Please design the button that locks a forearm strap in its splint. The strap's end lies in a slot, and a stainless pin, 4 mm across and 12 long, goes through its eyelet and takes the pull. The button carries that pin on its underside and stays put while the splint is worn, taken off and put on. Now and then the wearer lifts it out with one fingernail to change the strap. It drops into a flat-floored recess of 18.6 by 17.6 mm. From the recess's centre, with x along the longer side, the pin sits at x = -4. Two magnets, 4 mm across and 3 deep, lie flush in the floor at x = -4, 5.5 mm to either side. Sweat and rain reach it. Yearly need: 150.

The magnets have to hold it and sweat must not rust it, which points to a ferritic stainless steel: 430. An austenitic grade like 304 would hardly be attracted.

The plate is 18 by 17 mm, which leaves 0.3 mm all round in the recess, so it drops in easily but can't turn. At 2.5 mm it is thick enough to weld the pin on and to take a groove for the nail. The groove is a slot 1 mm wide that runs right across at x = 2, 6 mm from the line of pin and magnets. It slants at 45° toward the edge at x = 9, down to 1.5 mm below the top; that gives the nail a lip of 0.8 mm to pull on, and leaves 1 mm of steel. A groove with upright walls would have no lip at all: the nail would only push the plate against the side of the recess.

I laser-cut the outline from sheet, mill the groove with the plate tilted by 45°, and tumble the edges, since the piece lies against sleeves.

CAD program (FreeCAD, mm):

```python
"""Strap catch."""

import FreeCAD as App
import Part
from FreeCAD import Vector

CATCH_W = 17
CATCH_L = 18
CATCH_T = 2.5
CATCH_GROOVE = (1, 1.62, 2)  # width, depth along its slant, place of its mouth
CATCH_SLANT = 45  # it runs in under the top, toward +x, so that a nail can pull up on its lip


def make_catch():
    """A square button whose pin locks the forearm strap in its slot; two magnets keep it in. It stays there while the splint is put on and taken off."""
    catch = Part.makeBox(CATCH_L, CATCH_W, CATCH_T, Vector(-CATCH_L / 2, -CATCH_W / 2, -CATCH_T))
    width, depth, mouth = CATCH_GROOVE
    groove = Part.makeBox(width, CATCH_W, 2 * depth, Vector(-width / 2, -CATCH_W / 2, -depth))
    groove.Placement = App.Placement(Vector(mouth, 0, 0), App.Rotation(Vector(0, 1, 0), -CATCH_SLANT))
    return catch.cut(groove)


result = make_catch()
Part.show(result)
```
